- Passes a fingertip's press to the power switch of a small indoor quadcopter.
- Datum: the switch's axis and the ground under the craft; heights z in mm, tail towards +y.
- Switch: plunger 1.6 across, top at z = 16.8. It travels 0.13 at 1.6 N and lifts the button back.
- Top cover above: hole 6.8 across, widening to a 7.8 dish at z = 19.9. Its collar's underside is at z = 18.6. A keyway 1.5 wide starts 3.9 from the axis, towards +y.
- Ring below: 5.4 hole, top at z = 17.1, in a pocket 8.1 across that is open towards +y, for the key.
- The button must not fall out either way, turn or rattle much.
- A folded propeller's tip passes over it at z = 22.
- It shows the on/off symbol, which must not wear off.
- 200,000 a year.

A flange trapped between the ring and the cover keeps the button in without a fastener. It is 7.5 mm across, wider than both holes, and runs from z = 17.4 to 18.3. That leaves 0.3 mm above and 0.3 below, more than the switch's 0.13 mm.

The cap is 6.4 mm across, 0.2 mm clear of its hole all round. It ends at z = 21.6, proud enough to find by touch and under the folded propeller.

A 1.8 mm stem in the middle rests on the plunger, so the switch itself is the return spring. Round the stem the cap is hollow, with a 0.9 mm wall, to avoid the deep sink mark of a solid cap. The stem itself is still too thick for the 1.2 mm top, which allows about 0.7 mm, so a small mark can show in the middle of the symbol. A tubular stem 2.4 mm across with a 0.7 mm wall would avoid that too; its 1.0 mm bore is narrower than the 1.6 mm plunger, so it still presses on it.

A key 1.2 mm wide keeps the symbol upright. The symbol is sunk 0.4 mm into the top, so it comes from the mould and cannot rub off.

It is injection-moulded in ABS, parted under the flange.

The part in CadQuery (millimetres):

```python
"""Power button."""

import math
import cadquery as cq

RIB_DRAFT = 0.6
BUTTON_D = 6.4
BUTTON_TOP = 21.6
BUTTON_FLANGE_D, BUTTON_FLANGE, BUTTON_FLANGE_TOP = 7.5, 0.9, 18.3
BUTTON_STEM_D, BUTTON_KEY, BUTTON_KEY_REACH = 1.8, 1.2, 4.85
SYMBOL_D, SYMBOL_LINE, SYMBOL_DEPTH, SYMBOL_GAP = 4.8, 0.7, 0.4, 2.0
BOARD_Z, BOARD_THICKNESS = 14, 0.8
BOARD_TOP = BOARD_Z + BOARD_THICKNESS
PLUNGER_TOP = BOARD_TOP + 2


def lean(height, angle):
    return abs(height) * math.tan(math.radians(angle))


def pin(d, root, tip, draft=RIB_DRAFT):
    """A drafted pin of diameter d at its root."""
    (low, low_r), (high, high_r) = sorted([(root, d / 2), (tip, d / 2 - lean(tip - root, draft))])
    return (
        cq.Workplane("XY", origin=(0, 0, low))
        .circle(low_r)
        .workplane(offset=high - low)
        .circle(high_r)
        .loft(ruled=True)
    )


r, under = BUTTON_D / 2, BUTTON_FLANGE_TOP - BUTTON_FLANGE

button = (
    cq.Workplane("XZ")
    .polyline([
        (0, under),
        (BUTTON_FLANGE_D / 2, under),
        (BUTTON_FLANGE_D / 2 - 0.02, BUTTON_FLANGE_TOP),
        (r + 0.04, BUTTON_FLANGE_TOP),
        (r, BUTTON_TOP - 0.2),
        (r - 0.2, BUTTON_TOP),
        (0, BUTTON_TOP),
    ])
    .close()
    .revolve(360, (0, 0, 0), (0, 1, 0))
)
key = (
    cq.Workplane("XY", origin=(0, r, under))
    .box(BUTTON_KEY, BUTTON_KEY_REACH - r, BUTTON_FLANGE, centered=(True, False, False))
)
button = (
    button.union(key)
    .cut(pin(BUTTON_D - 1.8, under, BUTTON_TOP - 1.2, draft=1))
    .union(pin(BUTTON_STEM_D, BUTTON_TOP - 1, PLUNGER_TOP))
)

# the broken ring and its bar, sunk
floor = cq.Workplane("XY", origin=(0, 0, BUTTON_TOP - SYMBOL_DEPTH))
symbol = (
    floor.circle(SYMBOL_D / 2).circle(SYMBOL_D / 2 - SYMBOL_LINE).extrude(SYMBOL_DEPTH)
    .cut(floor.box(SYMBOL_GAP, SYMBOL_D, SYMBOL_DEPTH, centered=(True, False, False)))
    .union(floor.box(SYMBOL_LINE, SYMBOL_D / 2 + 0.2, SYMBOL_DEPTH, centered=(True, False, False)))
)

result = button.cut(symbol)
```
